A strap pin on the end wall of a portable instrument is held by an M3 countersunk screw from outside. This part takes the screw's thread behind the plastic wall. Sizes are in mm from the screw's axis and the wall's inner face.

- A strap load adds up to 57 N of pull in the screw.
- The wall is ABS, 2.5 thick. The screw passes it in a slot 3.6 wide, open toward the case's seam.
- A pocket holds the part: side ribs 10.5 apart, lips 2.7 behind the wall with a gap of 6.7 between them, and a stop 5.2 beyond the axis. The side toward the seam is open for loading.
- The part must not turn as the screw is tightened, and must line up with it by itself.
- The screw reaches 5.5 behind the wall.
- Two in each instrument, 60,000 a year.

A common hexagon nut would turn in this pocket and bear on little more than the edges of the slot. I make a square plate instead, 10 x 10 mm with corners rounded to 1 mm. It slides in with 0.5 mm to spare between the ribs, cannot turn, and rests on the wall well to both sides of the 3.6 mm slot. Pushed against the stop, it is within 0.2 mm of the screw's axis.

It is stamped from 2 mm galvanised steel, which fits the 2.7 mm space. Two millimetres hold only four turns of M3 thread, so the punch draws up a collar 1 mm high and 5 mm across, and the thread becomes 3 mm long with six turns. The collar stands in the gap between the lips. 57 N is a small load for that thread.

The plates are tumbled after stamping, so that they slide into the plastic pocket without scraping it.

The part in OpenSCAD (millimetres):

```openscad
// Plate nut.

$fn = 96;

NUT = 10;
NUT_T = 2;
NUT_COLLAR = 1;

eps = 0.01;

module plate() {
    linear_extrude(NUT_T)
        offset(r = 1)
            square(NUT - 2, center = true);
}

difference() {
    union() {
        plate();
        // collar, sunk into the plate
        translate([0, 0, NUT_T / 2])
            cylinder(d = 3 + NUT_T, h = NUT_T / 2 + NUT_COLLAR);
    }
    translate([0, 0, -eps])
        cylinder(d = 3, h = NUT_T + NUT_COLLAR + 2 * eps);  // M3
}
```
